Design the plate that carries the head of a 1.1 m tall indoor robot: 1,500 a year. Datum: robot axis and the plate's top face; y runs backwards, mm.

- Four 20 x 20 uprights stand at (±150, ±58). They end 40 below the datum. M5 screws pass through them inwards, 50 below, and leave at x = ±140.
- A computer, 130 x 110 x 48, hangs underneath on M4 screws at (±72, 20) and (±72, 100).
- Hood: M4 screws from below, radius 165, at 40°, 90° and 140° from +x.
- Dome: 2.9 screws from below, radius 167.5, at -40°, -90° and -140°.
- Antennas: M3 from above at (±108, 47) and (±108, 85).
- Camera bracket: M4 from above at (±22.5, -54).
- Cables pass at (0, -20) in a grommet for a 44 hole.

The shell's inside is 175 from the axis. Expect a 40 N sideways push and about 2 kg of parts. Weight up here makes the robot tip sooner.

Weight at this height counts against stability, so the plate is 5052 aluminium, 3.04 mm thick: about 0.8 kg, against 2.4 in steel. This grade bends well. It is laser cut and folded, with no tool to pay for.

The plate is a disc of 173 mm radius, 2 mm clear of the shell. At each side it is cut away, and a flange 140 mm wide hangs down against the uprights' inner faces. Its M5 clinch nuts take the screws 50 mm below the top. A sideways push puts 20 N on each flange at a lever of 47 mm, which gives 4.4 MPa at the bend.

Hanging the flanges this far down lifts the plate 37 mm above the uprights' ends, which leaves height under it for the computer. Computer and camera bracket also get clinch nuts, since 3 mm of aluminium is thin for M4 threads. The antennas' light M3 screws go into threads in the sheet.

The part in CadQuery (millimetres):

```python
"""Head plate. Here z = 0 is its underside; the brief's datum, the top face, lies at z = PLATE_T."""

import math
import cadquery as cq

CLEAR = {2.5: 2.9, 3: 3.4, 4: 4.5, 5: 5.5, 6: 6.6}  # clearance holes, ISO 273 medium
CLINCH = {4: (5.4, 7.9), 5: (6.4, 8.7)}  # self-clinching nuts: hole and body


def corners(x, y):
    return [(sx * x, sy * y) for sy in (-1, 1) for sx in (-1, 1)]


def pair(x, y):
    return [(-x, y), (x, y)]


def polar(radius, angle):
    return (radius * math.cos(math.radians(angle)), radius * math.sin(math.radians(angle)))


PLATE_T = 3.04
PLATE_R = 3.5
FLOOR_Z = 236
FLOOR_TOP = FLOOR_Z + PLATE_T
HEAD_PLATE_TOP, HEAD_PLATE_R = 909, 172
UPRIGHT = 20
UPRIGHT_X = 150
UPRIGHT_Y = 58
UPRIGHT_L = 630
SIDE_X, SIDE_HALF = UPRIGHT_X - UPRIGHT / 2, 70
LEDGE_BOSS_AT = [polar(167.5, a) for a in (-140, -90, -40)]
HOOD_BOSS_AT = [polar(165, a) for a in (40, 90, 140)]
COMPUTER_Y = 60
COMPUTER_HOLES = corners(72, 40)
CAMERA_Y = -70
CAMERA_SCREW_X = 22.5
ANTENNA_AT, ANTENNA_SCREW_Y = pair(108, 66), 19
HEAD_LOOM_AT, HEAD_LOOM_D = (0, -20), 44

RELIEF = PLATE_T + PLATE_R + 3  # from a flange's outer face to the plate's edge beside it

COMPUTER_SCREW_AT = [(x, COMPUTER_Y + y) for x, y in COMPUTER_HOLES]
ANTENNA_SCREW_AT = [(x, y + dy) for x, y in ANTENNA_AT for dy in (-ANTENNA_SCREW_Y, ANTENNA_SCREW_Y)]
CAMERA_FOOT_AT = pair(CAMERA_SCREW_X, CAMERA_Y + 16)

HEAD_HOLE = FLOOR_TOP + UPRIGHT_L - UPRIGHT / 2 - HEAD_PLATE_TOP + PLATE_T
tip = HEAD_HOLE - 10
bend_x = SIDE_X - PLATE_T - PLATE_R

notches = (
    cq.Workplane("XY")
    .pushPoints(pair(SIDE_X - RELIEF + 30, 0))
    .rect(60, 2 * SIDE_HALF + 8)
    .extrude(PLATE_T)
    .edges("|Z")
    .fillet(2)
)

flange = (
    cq.Workplane("XZ")
    .moveTo(SIDE_X - 14, 0)
    .lineTo(bend_x, 0)
    .tangentArcPoint((SIDE_X - PLATE_T, -PLATE_R), relative=False)
    .lineTo(SIDE_X - PLATE_T, tip)
    .lineTo(SIDE_X, tip)
    .lineTo(SIDE_X, -PLATE_R)
    .tangentArcPoint((bend_x, PLATE_T), relative=False)
    .lineTo(SIDE_X - 14, PLATE_T)
    .close()
    .extrude(SIDE_HALF, both=True)
)

side_holes = (
    cq.Workplane("YZ")
    .pushPoints(pair(UPRIGHT_Y, HEAD_HOLE))
    .circle(CLINCH[5][0] / 2)
    .extrude(SIDE_X + 5, both=True)
)

plate = (
    cq.Workplane("XY")
    .circle(HEAD_PLATE_R + 1)
    .extrude(PLATE_T)
    .cut(notches)
    .union(flange)
    .union(flange.mirror("YZ"))
    .cut(side_holes)
)

result = (
    plate.copyWorkplane(cq.Workplane("XY", origin=(0, 0, PLATE_T)))
    .pushPoints(LEDGE_BOSS_AT)
    .hole(CLEAR[3])
    .pushPoints(HOOD_BOSS_AT)
    .hole(CLEAR[4])
    .pushPoints([HEAD_LOOM_AT])
    .hole(HEAD_LOOM_D)
    .pushPoints(ANTENNA_SCREW_AT)
    .hole(3)
    .pushPoints(COMPUTER_SCREW_AT + CAMERA_FOOT_AT)
    .hole(CLINCH[4][0])
)
```
